Please design the wheel body for a four-wheeled pool cleaner; with four on each machine we use 40,000 a year. Heights run outward along the axle from the tyre's inner face.

The axle ends in a 12 mm hexagon that stops at height 11.5, with a 5.5 mm screw and an 18 mm washer in its end. Fixed parts behind the wheel reach to −1 near the axle and to −3 elsewhere, apart from two screw heads, 8 mm across, which reach 0.5 at a radius of 47 to 48 mm.

The rubber tyre has a free bore of 131 mm, from height 2 to 25.5, and four grooves 90° apart, 3.3 mm deep, 4.4 mm wide at the bore and 3.3 at the bottom. Beside the bore it is recessed for the wheel: 148 mm across from its inner face to height 2, and 140 mm across from height 25.5 to 28.5. It grows slack with age but must still drive. A cover 125.5 mm across and 15 mm high snaps into the outer side.

One wheel may have to pass 5.4 N m, and it carries up to 100 N when the full machine is set down. It runs in chlorinated water and sun.

The tyre must not slip once its rubber has relaxed, so I do not rely on its stretch. Its seat is 133.4 mm across, which stretches the bore by 2.4 mm, and four keys 2 mm high enter the grooves. At 5.4 N m they share 5.4 / 0.067 = 81 N, about 20 N each. A 148 mm flange inside and a 140 mm lip outside keep the tyre from walking off.

The hub is 19 mm across, with a hexagon socket 12.2 mm deep. Its 2.5 mm floor is clamped between the axle's end and the washer. A 3 mm web with six ribs joins hub and rim.

Three small lugs inside the rim hold the cover. Slots in the web let the mould's core reach up and form their undersides, so they need no moving parts. Only the tyre's seat does, with two slides. ASA suits the sun and keeps its size in water.

The part in CadQuery (millimetres):

```python
"""Wheel."""

import math
import cadquery as cq

WALL, THICK = 2.5, 3  # the hub's floor; the web
DRAFT = 1
CLEAR = {2.9: 3.2, 3: 3.4, 3.5: 3.9, 4: 4.5, 4.2: 4.6, 5.5: 6}
RIM_R, RIM_SEAT, RIM_BORE, RIM_W = 70, 66.7, 63.3, 28.5
FLANGE_R, FLANGE_Z = 74, (-0.5, 2)  # the wheel's inner flange
TYRE_KEYS = (0, 90)
KEY_W = 4
KEY_H = 2
HUB_BACK, WEB_Z, HUB_Z, CAP_Z = -0.7, 8, 14, 26
CAP_LUGS = 3
HEX = 12  # across the flats of the axle's end


def slope(angle):
    return math.tan(math.radians(angle))


def turned(*points):
    """A (radius, z) outline turned about z."""
    return cq.Workplane("XZ").polyline(points).close().revolve(360, (0, 0, 0), (0, 1, 0))


def pads(w, l, root, tip, radius, start, count):
    """Ribs or blocks in a ring about z: each w by l at its tip, wider at its root."""
    more = abs(tip - root) * slope(DRAFT)
    return (
        cq.Workplane("XY", origin=(0, 0, root))
        .polarArray(radius, start, 360, count)
        .rect(w + 2 * more, l + 2 * more)
        .extrude(tip - root, taper=DRAFT)
    )


def cap_lugs(width, root, tip):
    return pads(14, width, root, tip, RIM_BORE, 0, CAP_LUGS)


def keys(angles, seat, root, tip, low, high):
    """Ridges along a seat, at these angles and opposite them; root and tip are measured from the seat."""
    half_root = KEY_W / 2
    half_tip = half_root - (tip - root) * slope(10)
    key = (
        cq.Workplane("XY", origin=(0, 0, low))
        .polyline([(seat + root, -half_root), (seat + tip, -half_tip), (seat + tip, half_tip), (seat + root, half_root)])
        .close()
        .extrude(high - low)
    )
    ridges = cq.Workplane("XY")
    for angle in angles:
        for turn in (angle, angle + 180):
            ridges = ridges.add(key.rotate((0, 0, 0), (0, 0, 1), turn))
    return ridges.combine()


def hexagon(flats, root, tip, draft=0.5):
    """A hexagon spigot or socket, flats across at its tip."""
    corners = 1 / math.cos(math.radians(30))  # across the corners, per unit across the flats
    return (
        cq.Workplane("XY", origin=(0, 0, root))
        .polygon(6, (flats + 2 * abs(tip - root) * slope(draft)) * corners)
        .workplane(offset=tip - root)
        .polygon(6, flats * corners)
        .loft(ruled=True)
    )


back, seat = FLANGE_Z
wheel = turned(
    (RIM_BORE + 0.5, back), (FLANGE_R - 0.8, back), (FLANGE_R, back + 0.8), (FLANGE_R, seat - 0.2),
    (RIM_SEAT, seat), (RIM_SEAT, RIM_W - 3), (RIM_R, RIM_W - 2.8), (RIM_R, RIM_W), (RIM_BORE + 0.8, RIM_W),
    (RIM_BORE + 0.2, RIM_W - 0.6), (RIM_BORE, WEB_Z + THICK), (9.6, WEB_Z + THICK), (9.5, HUB_Z), (0, HUB_Z),
    (0, HUB_BACK), (9.5, HUB_BACK), (9.7, WEB_Z), (RIM_BORE + 0.3, WEB_Z),
)
wheel = wheel.union(keys(TYRE_KEYS, RIM_SEAT, -0.5, KEY_H, seat - 1, RIM_W - 1))
wheel = wheel.union(pads(RIM_BORE - 7, 1.7, WEB_Z + 1, 2, RIM_BORE / 2 + 4.8, 30, 6))
wheel = wheel.cut(hexagon(HEX + 0.1, HUB_BACK - 1, HUB_Z - WALL))
wheel = wheel.cut(cq.Workplane("XY").circle(CLEAR[5.5] / 2).extrude(HUB_Z + 1))

# lugs keep the cap in; their undersides are moulded through slots in the web
lug_slots = turned(
    (RIM_BORE - 4.3, -3), (RIM_BORE + 0.55, -3), (RIM_BORE + 0.25, CAP_Z + 0.1), (RIM_BORE - 4, CAP_Z + 0.1)
).intersect(cap_lugs(12.6, -4, CAP_Z + 1))
lugs = turned(
    (RIM_BORE + 1, CAP_Z + 0.1), (RIM_BORE - 1.3, CAP_Z + 0.1), (RIM_BORE - 1.3, CAP_Z + 0.7),
    (RIM_BORE + 0.2, RIM_W - 0.2), (RIM_BORE + 1, RIM_W - 0.2),
).intersect(cap_lugs(12, 0, RIM_W))
wheel = wheel.cut(lug_slots).union(lugs)

result = wheel
```
